Spray tank for a drone: at least 16 litres, for herbicide, draining fully to one point. 30 a year, outdoors.

Datum: ground under the drone's centre; y rearward, z up, mm.

- It rests on two level bars along x, at y = ±150, z = 227, with rubber sleeves 23.5 in diameter.
- A cup under the hub holds its top: bore 45, rim at z = 396, foam pad from z = 410 upward. The hub's underside is at z = 421.
- Four legs start at (±130, ±150, 421) and lean outward by 16°, with 23.5 mm sleeves.
- The pump is behind, from y = 205, above z = 329.
- A filler neck, 48 across with a 41.7 spigot, is welded on at (0, −213, 351), pointing forward and 41° up.
- A spout with a 31 flange and a 19.7 spigot is welded on at (0, 0, 181).
- A push-in breather needs a 12 mm hole in a 3 mm wall.
- Contents: up to 20 kg.

Thirty hollow bodies a year suit rotational moulding: one simple mould, no core and an even wall. HDPE resists herbicide and welds well, so neck and spout can be separate turned parts.

The body is a hexagon, about 418 mm across flats at its widest, which fits between the legs. From there a funnel slopes at about 24 degrees to the spout. It drains the tank, and the same slope lies on the two bars, so the tank centres itself fore and aft. Funnel, body and roof hold 4.5 + 12.7 + 1.3 = 18.5 litres.

A 44 mm crown rises to z = 412. It stands 16 mm deep in the cup and squeezes the pad by 2 mm, so the tank can't hop off its bars.

The wall is 3 mm, and the main edges have 12 mm radii so that the powder coats them evenly. A 74 mm stub gives the neck a flat welding face. The breather's hole is high on the roof, where air would otherwise stay trapped above the filler. All three mouths are opened in a jig after moulding.

CAD program (FreeCAD, mm):

```python
"""Tank."""

from math import atan2, cos, degrees, pi, radians, sin, tan

import FreeCAD as App
import Part
from FreeCAD import Vector

UP, DOWN = Vector(0, 0, 1), Vector(0, 0, -1)
TANK_WALL, TANK_EDGE = 3, 12
TANK_ROWS = [(16, 181), (211, 266), (186, 366), (40, 394)]
NECK_AT = Vector(0, -187, 329)
NECK_RISE = 41
NECK_STUB_D = 74
NECK_STUB = 34
NECK_WAIST_D = 48
SPOUT_D = 26
TANK_FLOOR = TANK_ROWS[0][1]
CROWN_D, CROWN_Z = 44, 412
BREATHER_Y, BREATHER_D = 52, 12  # it lets out the air that would be trapped above the filler's mouth
ROOF_SLOPE = degrees(atan2(TANK_ROWS[3][1] - TANK_ROWS[2][1], TANK_ROWS[2][0] - TANK_ROWS[3][0]))


def spot(place, x, y, z):
    return place.multVec(Vector(x, y, z))


def way(place, direction):
    return place.Rotation.multVec(direction)


NECK = App.Placement(NECK_AT, App.Rotation(Vector(1, 0, 0), 90 - NECK_RISE))
BREATHER = App.Placement(
    Vector(0, BREATHER_Y, TANK_ROWS[3][1] - (BREATHER_Y - TANK_ROWS[3][0]) * tan(radians(ROOF_SLOPE))),
    App.Rotation(Vector(1, 0, 0), -ROOF_SLOPE),
)


def rod(at, along, d, length):
    return Part.makeCylinder(d / 2, length, at, along)


def hexagon(flat, z):
    """A hexagon's outline, by the distance from its centre to a flat, with a corner on +x."""
    r = flat / cos(pi / 6)
    points = [Vector(r * cos(i * pi / 3), r * sin(i * pi / 3), z) for i in range(6)]
    return Part.makePolygon(points + points[:1])


def add_stub(shape, at, along, d, length, foot_r, rim_r):
    """Add a rod that starts at its free end, and round its foot and then its rim."""
    shape = shape.fuse(rod(at, along, d, length))

    def on_rod(v):
        return abs(v.Point.distanceToLine(at, along) - d / 2) < 0.01

    def depth(v):
        return (v.Point - at).dot(along)

    foot = [e for e in shape.Edges if all(on_rod(v) and depth(v) > 0.1 for v in e.Vertexes)]
    shape = shape.makeFillet(foot_r, foot)
    rim = [e for e in shape.Edges if all(on_rod(v) and abs(depth(v)) < 0.01 for v in e.Vertexes)]
    return shape.makeFillet(rim_r, rim)


def tank_body(inset=0):
    """The tank's outside, or with an inset the room in it. It stands at its height over the floor."""
    points = [Vector(flat, 0, z) for flat, z in TANK_ROWS]
    points += [Vector(-flat, 0, z) for flat, z in reversed(TANK_ROWS)]
    section = Part.Face(Part.makePolygon(points + points[:1]))
    if inset:
        section = section.makeOffset2D(-inset, 2)
    rows = sorted((v.Z, v.X) for v in section.Vertexes if v.X > 0)
    body = Part.makeLoft([hexagon(flat, z) for z, flat in rows], True, True)
    edges = [e for e in body.Edges if rows[0][0] + 1 < e.CenterOfMass.z < rows[-1][0] - 1]
    body = body.makeFillet(TANK_EDGE - inset, edges)
    body = add_stub(body, Vector(0, 0, CROWN_Z - inset), DOWN, CROWN_D - 2 * inset, 50, 2 + inset, 6 - inset)
    return add_stub(
        body,
        spot(NECK, 0, 0, NECK_STUB - inset),
        way(NECK, DOWN),
        NECK_STUB_D - 2 * inset,
        NECK_STUB + 35,
        2 + inset,
        6 - inset,
    )


NECK_MOUTH, SPOUT_MOUTH = NECK_WAIST_D - 2 * TANK_WALL, SPOUT_D - 2 * TANK_WALL

part = tank_body()
part = part.cut(tank_body(TANK_WALL))
part = part.cut(rod(spot(NECK, 0, 0, NECK_STUB), way(NECK, DOWN), NECK_MOUTH, 2 * TANK_WALL))
part = part.cut(rod(Vector(0, 0, TANK_FLOOR), UP, SPOUT_MOUTH, 2 * TANK_WALL))
part = part.cut(rod(spot(BREATHER, 0, 0, 1), way(BREATHER, DOWN), BREATHER_D, 2 * TANK_WALL))

result = part
Part.show(result)
```
